- Each corner of a robot's deck rim has a blue signal lamp. This piece closes its opening, spreads the light and holds the LED board.
- Datum: the centre of the rounded corner, the outward diagonal, and the lamp's mid-height.
- Rim: 3 mm ABS, with an outside radius of 68.7 mm at mid-height, leaning inward by 3 degrees toward the bottom. The opening is 74 x 27 mm with 8 mm corners, cut straight along the diagonal.
- LED board: 60 x 17 mm, its outer face 49 mm from the datum, with two holes for 2.9 mm tapping screws, 25 mm each side.
- More than 10 mm above mid-height, a moving deck edge comes down at a radius of 62.5 mm; stay outside it.
- The outside must be flush with the rim and show no fastener.
- Knocks from trolleys and doors are likely. 600 a year.

The lens needs diffusion, toughness and posts in one small piece, so it is moulded in blue diffusing polycarbonate.

**Outside.** The face follows the rim's cone and fills the opening. Its sides have 1 degree of draft, which leaves a gap of about 0.5 mm at most at the skin.

**Fixing.** A flange 2 mm thick overlaps the opening by some 2.6 mm and is bonded behind the rim, so nothing shows outside and a knock loads the bond all round the opening, not a screw. The flange stays outside the moving edge's radius.

**Light.** The face is 2 mm thick and hollow behind. The board sits nearly 18 mm back from it at the middle, room for the LEDs' light to spread.

**Board.** Two posts, 6 mm across at their tips, reach in to 49 mm. Their 2.2 mm pilot holes take the tapping screws and stop short of the outer skin. The mould parts along the flange.

CAD program (CadQuery, mm):

```python
"""Lamp lens."""

import math
import cadquery as cq

CORNER = 70
WALL = 3
DRAFT, BOSS_DRAFT = 1, 0.6  # of moulded walls and of their bosses
RIM_Z = 306
RIM_TOP = 354
RIM_DRAFT = 3
LAMP_W, LAMP_H, LAMP_R, LAMP_Z = 74, 27, 8, 330
LAMP_SCREW = 25
LAMP_SEAT = 49


def slope(length, angle=DRAFT):
    return abs(length) * math.tan(math.radians(angle))


def drafted_boss(d, root, tip, points):
    """Cones along x that are d across at their tips."""
    cones = [
        cq.Solid.makeCone(
            d / 2 + slope(tip - root, BOSS_DRAFT),
            d / 2,
            abs(tip - root),
            cq.Vector(root, *p),
            cq.Vector(tip - root, 0, 0),
        )
        for p in points
    ]
    return cq.Workplane(obj=cq.Compound.makeCompound(cones))


def drafted(length, width, r, root, tip, angle=DRAFT):
    """A rounded block along x that has these sizes at its root, and narrows toward its tip."""
    less = slope(tip - root, angle)
    return (
        cq.Workplane("YZ", origin=(root, 0, 0))
        .placeSketch(
            rounded(length, width, r),
            rounded(length - 2 * less, width - 2 * less, r - less).moved(cq.Location((0, 0, tip - root))),
        )
        .loft(ruled=True)
    )


def rounded(length, width, r):
    return cq.Sketch().rect(length, width).vertices().fillet(r).reset()


def rim_inset(z):
    """How far the rim's skin lies inside the plan, z above its underside."""
    return (RIM_TOP - RIM_Z - z) * slope(1, RIM_DRAFT)


def rim_corner(depth, margin=None):
    """All that lies deeper than that under the skin of the rim's corner; with a margin, only so far round the lamp's window."""
    skin = [(CORNER - depth - rim_inset(LAMP_Z - RIM_Z + z), z) for z in (-40, 40)]
    corner = (
        cq.Workplane("XZ")
        .polyline([(0, -40), *skin, (0, 40)])
        .close()
        .revolve(360, (0, 0, 0), (0, 1, 0))
    )
    if margin is not None:
        corner = corner.intersect(
            drafted(LAMP_W + 2 * margin, LAMP_H + 2 * margin, LAMP_R + margin, 44, CORNER + 1)
        )
    return corner


LAMP_SCREWS, LAMP_FLANGE = [(s * LAMP_SCREW, 0) for s in (-1, 1)], 3

posts = drafted_boss(6, CORNER, LAMP_SEAT, LAMP_SCREWS).intersect(rim_corner(1))

result = (
    rim_corner(0, -0.1)
    .union(rim_corner(WALL + 0.05, LAMP_FLANGE))  # the flange is bonded behind the rim
    .cut(rim_corner(WALL + 2))
    .cut(rim_corner(2, -2.4))
    .union(posts)
    .cut(drafted_boss(2.2, LAMP_SEAT, LAMP_SEAT + 12, LAMP_SCREWS))
)
```
